Connect a worm reducer to the flexible coupling below it, in the vertical drive of a washing brush. The reducer's hollow hub, the datum at its lower end, is 112 mm long with a 25 mm keyed bore. The cast-iron coupling's top lies 59 mm below, with a 25 mm keyed bore that runs through its 35 mm upper hub into 20 mm of free space.

The shaft must hang from the reducer by an M10 screw and washer at the top, and leave 3 mm of end play above the coupling. It goes in from below, through a 40 mm bore. Torque is 62 N m running and 137 N m if the motor stalls. Spray can reach it, and it must still come apart after years. Make 240 a year.

At 25 mm diameter the stall torque gives 45 MPa in torsion, so the bores' size is enough. The keys decide more. In the coupling, a key 28 mm long has 20 mm of straight flank. At stall, the 4 mm that lie in the shaft see 137 MPa, and the 3 mm that stand in the coupling about 183 MPa. Stainless 304 just bears that, and doesn't rust itself. The coupling's cast-iron bore does, and its rust can seize the joint, so both keyed ends must be coated with anti-seize paste before they go in.

A 32 mm collar, 56 mm long, stops against the reducer's hub and passes the 40 mm bore. The upper end is 111 mm long, 1 mm shorter than the hub, so the washer clamps the hub and not the shaft. The lower end is 38 mm long, which leaves the 3 mm of play.

The shaft is turned, tapped M10 and then milled for keys of 28 and 63 mm. Both keyed ends are 24.96 mm, for a sliding fit.

CAD program (OpenSCAD, mm):

```openscad
// Output shaft, upright, with its lower end at z = 0. The lower end of the reducer's hub, the datum, is at z = 94.

$fn = 96;
eps = 0.01;

PLATE = 12;
FIT = 0.04;  // play of a shaft in a bearing, hub or eye
TALL_DRIVE_HUB = 112;  // NMRV063, IEC 80 B14
SPIGOT_H = 3;
DRIVE_BOX = [200, 200, 8];
DRIVE_BOX_Z = 4350;
DRIVE_Z = DRIVE_BOX_Z + DRIVE_BOX[1] + PLATE;
KEYED_D = 25;
COLLAR_D = 32;
// DIN 6885 A
KEY_W = 8;
KEY_H = 7;
KEY_DEPTH = 4;
SHORT_KEY = 28;
LONG_KEY = 63;
COUPLING_L = 90;
COUPLING_SEAT = 35;
COUPLING_Z = 4410;
END_FLOAT = 3;  // the output shaft slides in the coupling by this much, which takes up the box's tolerance
END_THREAD = 22;  // M10 in the top of a shaft that hangs in a reducer
LEAD = 1;

OUTPUT_END = COUPLING_SEAT + END_FLOAT;
OUTPUT_COLLAR = DRIVE_Z - SPIGOT_H - COUPLING_Z - COUPLING_L - END_FLOAT;
length = OUTPUT_END + OUTPUT_COLLAR + TALL_DRIVE_HUB - 1;

// Turned piece along Z, with a lead-in at both ends.
module stepped() {
    r = (KEYED_D - FIT) / 2;
    collar_top = OUTPUT_END + OUTPUT_COLLAR;
    rotate_extrude()
        polygon([
            [0, 0],
            [r - LEAD, 0],
            [r, LEAD],
            [r, OUTPUT_END],
            [COLLAR_D / 2, OUTPUT_END],
            [COLLAR_D / 2, collar_top],
            [r, collar_top],
            [r, length - LEAD],
            [r - LEAD, length],
            [0, length]
        ]);
}

// Keyway on the +X side of a keyed shaft end.
module keyway(z, key) {
    translate([KEYED_D / 2 - KEY_DEPTH, 0, z])
        rotate([90, 0, 90])
            linear_extrude(KEY_H)
                hull()
                    for (side = [-1, 1])
                        translate([0, side * (key - KEY_W) / 2])
                            circle(d = KEY_W);
}

// Bore down from the top of the shaft.
module bore(diameter, depth) {
    translate([0, 0, length - depth])
        cylinder(d = diameter, h = depth + eps);
}

difference() {
    stepped();
    keyway(COUPLING_SEAT / 2, SHORT_KEY);
    keyway(OUTPUT_END + OUTPUT_COLLAR + 40, LONG_KEY);
    bore(10, END_THREAD);
    bore(8.5, END_THREAD + 5);
}
```
